The lid closes a mist chamber and gathers the mist into a pipe. Its underside is zero height, and the atomiser's axis is the datum. The chamber's rim is a pear: a 70 mm radius here and a 43 mm radius 100 mm to the side, with a 14 mm flange, a gasket and seven screw holes.

The mist pipe, 39.8 mm outside and 32 mm bore, stands on the axis 28 mm up; its O-ring, 37 × 2 mm, sits 8 mm above its end, and a collar starts 17.5 mm above it. A 60 mm blower with screws on a 50 mm square blows in over the small lobe. A baffle with three holes on a 53 mm radius hangs 9 mm below. A 6 mm bore feed hose, an M8 float switch and an M12 cable gland also enter. The feed must miss the 100 mm atomiser. Disinfectant mist throughout; 2,000 a year.

Everything that enters the chamber comes through this lid, so I mould all of it in one PP part, 2.5 mm thick and about 3 mm in the cone, drawn straight up and down.

Over the atomiser the lid rises as a cone, from 42 mm radius to 18 mm, at roughly 45 degrees. Drops that settle on it run back instead of hanging in the mist's way; only on the flat ring, 2 mm wide, that is left round the pipe's bore can a few still hang. At its top a step carries the pipe, and a socket of about 40.3 mm bore squeezes the O-ring by some 0.36 mm. The socket ends 0.5 mm below the collar, so the pipe seats on the step and nowhere else.

The blower gets a 54 mm opening over the lobe, with blind bosses for its screws. Three bosses under the lid space the baffle 9 mm down. The feed stub stands 57 mm off the axis, outside the atomiser's 50 mm radius, and its 3.4 mm bore drops liquid beside the discs. Float switch and gland have plain holes.

The part in CadQuery (millimetres):

```python
"""Chamber lid. Heights count from the robot's floor, so the lid's underside lies at z = 683.2; the atomiser's axis is the z axis."""

import math
import cadquery as cq

DRAFT = 1
HOSE_BORE = 6
CHAMBER_R = 70
LOBE_X = -100
CHAMBER_LOBE_R = 43
CHAMBER_WALL = 2.5
CHAMBER_TOP = 682
CHAMBER_FLANGE = 14
LID_SCREWS = [(79, 0), (28, 74), (28, -74), (-62, 65), (-62, -65), (-144, 28), (-144, -28)]
GASKET_T = 1.5
GASKET_SQUEEZE = 0.3
LID_Z = CHAMBER_TOP + GASKET_T - GASKET_SQUEEZE
LID_TOP = LID_Z + CHAMBER_WALL
HOOD_R, HOOD_TOP, SOCKET_TOP = 42, 711, 728
FEED, FLOAT, GLAND, GLAND_D = (-25, -51), (-55, 30), (-55, -28), 12
BAFFLE_DROP = 9
BAFFLE_SCREW_R = 53
BLOWER = 60
BLOWER_PITCH = 50
PIPE_BORE = 32
PIPE_SOCKET = 40.3
CLEAR = {3: 3.4, 4: 4.5, 5: 5.5, 6: 6.6}  # ISO 273 medium
PILOT = {2.2: 1.7, 2.9: 2.3, 4.2: 3.3}  # for thread-forming screws


def tan(degrees):
    return math.tan(math.radians(degrees))


def around(azimuth, radius, y=0):
    """The place at an azimuth and a radius from an upright axis that is set back by y."""
    return radius * math.sin(math.radians(azimuth)), y - radius * math.cos(math.radians(azimuth))


def grid(pitch_x, pitch_y, at=(0, 0)):
    return [(at[0] + i * pitch_x / 2, at[1] + j * pitch_y / 2) for i in (-1, 1) for j in (-1, 1)]


def spun(*corners):
    """An outline of (radius, z) revolved about z."""
    return cq.Workplane("XZ").polyline(corners).close().revolve(360, (0, 0, 0), (0, 1, 0))


def peg(d, z0, z1, draft=0):
    """A round from z0, where it is d across, to z1, narrowing by the draft."""
    return spun((0, z0), (d / 2, z0), (d / 2 - abs(z1 - z0) * tan(draft), z1), (0, z1))


def boss(d, pilot, height, depth, root=1):
    """A drafted screw boss that stands on z = 0 and is rooted below it, with its blind pilot hole."""
    top, taper = d / 2, depth / 2 * tan(0.6)
    return spun(
        (0, -root),
        (top + (height + root) * tan(DRAFT), -root),
        (top, height),
        (pilot / 2 + taper, height),
        (pilot / 2 - taper, height - depth),
        (0, height - depth),
    )


def pear(grow, z):
    """The chamber's outline at its rim: a round well for the atomiser, and a lobe for blower and overflow."""
    big, small = CHAMBER_R + grow, CHAMBER_LOBE_R + grow
    sine = (CHAMBER_R - CHAMBER_LOBE_R) / -LOBE_X
    a, b = [(x - r * sine, r * math.sqrt(1 - sine ** 2)) for x, r in ((0, big), (LOBE_X, small))]
    return (
        cq.Workplane("XY", origin=(0, 0, z))
        .moveTo(a[0], -a[1])
        .threePointArc((big, 0), a)
        .lineTo(*b)
        .threePointArc((LOBE_X - small, 0), (b[0], -b[1]))
        .close()
    )


def pear_prism(grow, z0, z1, draft=DRAFT):
    """That outline, grown, at z0, and narrowing by the draft toward z1."""
    return pear(grow, z0).extrude(z1 - z0, taper=draft)


BAFFLE_SCREWS = [around(a, BAFFLE_SCREW_R) for a in (30, 150, 270)]


def hood_room():
    """The inside of the hood, up to the step on which the mist pipe stands."""
    return spun(
        (0, LID_Z - 1),
        (HOOD_R + 0.8, LID_Z - 1),
        (PIPE_BORE / 2 + 2, HOOD_TOP - CHAMBER_WALL),
        (PIPE_BORE / 2, HOOD_TOP - CHAMBER_WALL),
        (PIPE_BORE / 2 - 0.05, HOOD_TOP),
        (0, HOOD_TOP),
    )


socket = PIPE_SOCKET / 2
lid = (
    pear_prism(CHAMBER_FLANGE, LID_Z, LID_TOP)
    .union(spun((0, LID_TOP - 1), (HOOD_R + 2.4, LID_TOP - 1), (socket + 2.7, HOOD_TOP - 3), (socket + 2.3, SOCKET_TOP), (0, SOCKET_TOP)))
    .cut(hood_room())
    .cut(spun((0, HOOD_TOP), (socket - 0.1, HOOD_TOP), (socket + 0.08, SOCKET_TOP - 1.5), (socket + 0.9, SOCKET_TOP), (0, SOCKET_TOP)))
)

baffle_boss = boss(6.4, PILOT[2.9], BAFFLE_DROP, 8.5).rotate((0, 0, 0), (1, 0, 0), 180)
for at in BAFFLE_SCREWS:
    lid = lid.union(baffle_boss.translate((*at, LID_Z)))

for at in grid(BLOWER_PITCH, BLOWER_PITCH, (LOBE_X, 0)):
    lid = lid.union(peg(6.4, 1, -7, DRAFT).translate((*at, LID_Z)))
    lid = lid.cut(peg(PILOT[2.9], CHAMBER_WALL + 1, -5.5).translate((*at, LID_Z)))

lid = lid.union(peg(HOSE_BORE + 1, -1, 11, DRAFT).translate((*FEED, LID_TOP)))
lid = lid.cut(peg(3.4, -CHAMBER_WALL - 1, 12, 0.6).translate((*FEED, LID_TOP)))

for places, d in ((LID_SCREWS, CLEAR[3]), ([(LOBE_X, 0)], BLOWER - 6), ([FLOAT], 8.2), ([GLAND], GLAND_D + 0.2)):
    lid = lid.cut(cq.Workplane("XY", origin=(0, 0, LID_Z)).pushPoints(places).circle(d / 2).extrude(CHAMBER_WALL))

result = lid
```
